The wide left drawer of a training bench holds its controllers and needs a front that pupils pull it out by.

Take x from the outer face of the tray's left side and z from the tray's underside. The front joins the front ends of the tray's two upright sides. These are 1.2 mm steel, 879.6 mm apart over their outer faces, from z 22 to 70. A stiffener under the tray reaches down to z -25 and should be hidden too.

Two bought snap-in pulls, made for 1.2 mm sheet, need windows of 112 x 28 mm centred at x 235 and 653, z -3. Expect pulls of up to 100 N.

The frame's legs stand 18.8 mm behind the ends of the sides, at x -43 to -13 and 892 to 922. The next drawer's front begins at x 920. Indoor use; 150 a year.

The pulls fix the thickness: their catches need 1.2 mm sheet, so the front is 1.21 mm DC01 steel. That also matches the tray sides, to which it is welded.

A flat sheet this long would flex at every pull. I fold a rim back along all four edges, which stiffens it and turns the long cut edges away from the pupil. The rims are 18 mm deep over the outside, so they end 2 mm before the legs when the drawer is shut. The corners stay open, so each rim folds freely and no corner needs welding. The rims' cut ends, 3.4 mm short of each corner, stay within a hand's reach, so all cut edges are deburred before folding.

The front is 930 x 150 mm. It overlaps the legs at both ends and still leaves 26 mm to the next front. In height it covers the tray's sides and the stiffener.

The laser cuts the outline and both windows in one setting, before folding. Powder coating waits until the drawer is welded, as the heat would burn it.

CAD program (build123d, mm):

```python
"""Left drawer front, drawn about its own middle.

x = 0 is the brief's x 429.3; y points down, from the brief's z 10; z = 0 is the outer face, and z runs back toward the tray.
"""

from functools import cache
from build123d import *

X, Y, Z = Vector(1, 0, 0), Vector(0, 1, 0), Vector(0, 0, 1)
CUT = Mode.SUBTRACT


def both(size, middle=0):
    return (middle - size, middle + size)


SHEET = 1.21
DRAWER_FRONTS = {"Left": (-808, 122), "Right": (148, 798)}
DRAWER_Z = (480, 630)
DRAWER_RIM = 18
PULLS, PULL_Z, PULL_WINDOW = {"Left": (-537, -119), "Right": (484,)}, 542, (112, 28)


def block(x, y, z, mode=Mode.ADD, r=0):
    """A block between pairs of coordinates; r rounds its upright edges."""
    with BuildSketch(Plane.XY.offset(min(z))) as outline:
        with Locations((sum(x) / 2, sum(y) / 2)):
            size = abs(x[1] - x[0]), abs(y[1] - y[0])
            RectangleRounded(*size, r) if r else Rectangle(*size)
    extrude(outline.sketch, abs(z[1] - z[0]), dir=Z, mode=mode)


def prism(corners, plane, length, mode=Mode.ADD):
    """An outline drawn on a plane and pushed along its normal; a corner's third number is its radius."""
    with BuildSketch(plane) as outline:
        with BuildLine():
            Polyline(*[c[:2] for c in corners], close=True)
        make_face()
        for x, y, r in [c for c in corners if len(c) > 2]:
            fillet(outline.vertices().sort_by_distance((x, y, 0))[0], r)
    extrude(outline.sketch, length, dir=plane.z_dir, mode=mode)


def flange(side, edge, span, height, t):
    """A wall folded up at one thickness' radius; edge is its outer face, side the way that this looks."""
    out = side.X + side.Y
    plane = Plane.YZ.offset(span[0]) if side.Y else Plane.XZ.offset(-span[1])
    root = edge - out * 2 * t
    prism([(root, 0), (edge, 0, 2 * t - 0.001), (edge, height), (edge - out * t, height), (edge - out * t, t, t - 0.001), (root, t)], plane, span[1] - span[0])


def pan(width, depth, rim):
    """Sheet with four folded rims and open corners."""
    flat = both(width / 2 - 2 * SHEET - 1), both(depth / 2 - 2 * SHEET - 1)
    block(both(width / 2 - 2 * SHEET), flat[1], (0, SHEET))
    block(flat[0], both(depth / 2 - 2 * SHEET), (0, SHEET))
    for way in (1, -1):
        flange(X * way, way * width / 2, flat[1], rim, SHEET)
        flange(Y * way, way * depth / 2, flat[0], rim, SHEET)


def drawer_front(bay):
    x0, x1 = DRAWER_FRONTS[bay]
    with BuildPart() as front:
        pan(x1 - x0, DRAWER_Z[1] - DRAWER_Z[0], DRAWER_RIM)
        for x in PULLS[bay]:
            block(both(PULL_WINDOW[0] / 2, x - (x0 + x1) / 2), both(PULL_WINDOW[1] / 2, sum(DRAWER_Z) / 2 - PULL_Z), (0, SHEET), CUT, r=1)
    return front.part


@cache
def make_left_drawer_front():
    return drawer_front("Left")


result = make_left_drawer_front()
```
